A toy's motor box can also turn a propeller, whose axle a child plugs into this part in the box's nose. Distances run forwards from the centre of the driving gear, along the part's axis. That gear is of PA6, with 36 face teeth of module 0.5 between radii of 8.7 and 9.9 mm, cut for an unshifted pinion of 18 teeth. They stand on a flat face 5.3 mm from the part's axis, and the gear's rim, with 48 spur teeth, reaches a radius of 12.4 mm. The nose offers a bore of 10.7 mm from 13.5 to 15 mm and one of 12.3 mm from there to 27.5 mm, where a wall with a 9 mm hole closes it. The axle is 8 mm across, with two grooves 3.6 mm wide and 4.2 mm apart at their floors. The part turns at 274 rpm and carries up to 0.043 N m when stalled; 100,000 a year.

The part has to be pinion, bearing and socket in one, so I mould it in acetal, which slides well in the nose and on the PA6 gear.

The 18 teeth run from 8.1 to 12.75 mm, past both ends of the face teeth. In front of them a 10.4 mm neck turns in the small bore, and a 12 mm body in the large one. The step between them and the front wall hold the part endways, with 0.2 mm of play at each end.

The socket follows the axle's grooved section for 10 mm. It is 0.22 mm larger all round at the mouth and 0.1 mm at the bottom, so the axle enters easily and sits closer as it goes in. Two keys share 0.043 N m at about 3 mm radius, some 7 N each. A narrower hole continues towards the pinion, so that the middle isn't solid.

The model, in FreeCAD:

```python
"""Propeller socket. z runs forwards along its axis, from the centre of the driving gear. The propeller's axle plugs into its front end."""

import math
import FreeCAD as App
import Part
from FreeCAD import Vector

DRAFT = 0.6
AXLE_D = 8
GROOVE_W = 3.6
AXLE_WEB = 4.2
BOX_FRONT = 15
BOX_WALL = 1.5
NOSE_END = 29
MODULE = 0.5
PRESSURE_ANGLE = 20
BACKLASH = 0.14
OUTPUT_TEETH = 48
FACE_TEETH = 36
SOCKET_TEETH = 18
FACE_IN = 0.3
GEAR_PLAY = 0.2
PROP_D, PROP_NECK_D, PROP_DEPTH = 12, 10.4, 10


def polar(radius, angle):
    return Vector(radius * math.cos(math.radians(angle)), radius * math.sin(math.radians(angle)), 0)


def prism(outline, z0, z1):
    """The outline, extruded from height z0 to z1."""
    return Part.Face(outline).translated(Vector(0, 0, z0)).extrude(Vector(0, 0, z1 - z0))


def post(d, z0, z1, draft=DRAFT):
    """A round boss or cored hole, d across at z0, that narrows toward z1."""
    length = abs(z1 - z0)
    return Part.makeCone(d / 2, d / 2 - length * math.tan(math.radians(draft)), length, Vector(0, 0, z0), Vector(0, 0, z1 - z0))


def axle_section(play, z):
    """Round, with a groove on each side; with play, the keyed bore that it slides in."""
    r, web, groove = AXLE_D / 2 + play, AXLE_WEB / 2 + play, GROOVE_W / 2 - play
    x = math.sqrt(r**2 - groove**2)
    top = Part.Arc(Vector(x, groove, z), Vector(0, r, z), Vector(-x, groove, z)).toShape()
    left = Part.makePolygon([Vector(-x, groove, z), Vector(-web, groove, z), Vector(-web, -groove, z), Vector(-x, -groove, z)])
    bottom = Part.Arc(Vector(-x, -groove, z), Vector(0, -r, z), Vector(x, -groove, z)).toShape()
    right = Part.makePolygon([Vector(x, -groove, z), Vector(web, -groove, z), Vector(web, groove, z), Vector(x, groove, z)])
    return Part.Wire([top] + left.Edges + [bottom] + right.Edges)


def half_tooth(teeth, shift, radius):
    """Half the angle that an involute tooth fills at that radius, in radians."""
    pressure = math.radians(PRESSURE_ANGLE)
    involute = lambda angle: math.tan(angle) - angle
    thinner = BACKLASH * (0.25 if shift > 0 else 0.75) / MODULE
    return (math.pi / 2 + 2 * shift * math.tan(pressure) - thinner) / teeth + involute(pressure) - involute(math.acos(min(MODULE * teeth / 2 * math.cos(pressure) / radius, 1)))


def tip_radius(teeth, shift):
    """Standard for this unshifted pinion. Only teeth with negative shift are made longer, by a tenth of the module."""
    return MODULE * (teeth / 2 + shift + (1.1 if shift < 0 else 1))


def spur_outline(teeth, shift, turn=0):
    """Involute teeth with profile shift and round roots; one tooth points along the angle turn."""
    root_r, foot_r, tip_r = MODULE * (teeth / 2 + shift - 1.4), MODULE * (teeth / 2 + shift - 1), tip_radius(teeth, shift)
    base_r = MODULE * teeth / 2 * math.cos(math.radians(PRESSURE_ANGLE))
    half = lambda r: math.degrees(half_tooth(teeth, shift, r))
    radii = (foot_r, (max(foot_r, base_r) + tip_r) / 2, tip_r)
    edges = []
    for k in range(teeth):
        at = turn + 360 * k / teeth
        rise, fall = [polar(r, at - half(r)) for r in radii], [polar(r, at + half(r)) for r in radii[::-1]]
        edges += [
            Part.Arc(*rise).toShape(),
            Part.LineSegment(rise[-1], fall[0]).toShape(),
            Part.Arc(*fall).toShape(),
            Part.Arc(fall[-1], polar(root_r, at + 180 / teeth), polar(foot_r, at + 360 / teeth - half(foot_r))).toShape(),
        ]
    return Part.Wire(edges)


first = MODULE * FACE_TEETH / 2 - FACE_IN - 0.6
neck, shoulder, end = MODULE * (OUTPUT_TEETH / 2 + 1.5), BOX_FRONT + GEAR_PLAY, NOSE_END - BOX_WALL - GEAR_PLAY

part = prism(spur_outline(SOCKET_TEETH, 0), first, neck)
part = part.fuse(post(PROP_NECK_D, shoulder, neck))
part = part.fuse(post(PROP_D, shoulder, end)).removeSplitter()
part = part.cut(Part.makeLoft([axle_section(0.22, end), axle_section(0.1, end - PROP_DEPTH)], True, True))
part = part.cut(post(AXLE_WEB, end - PROP_DEPTH, first + 1.5))

result = part
Part.show(result)
```
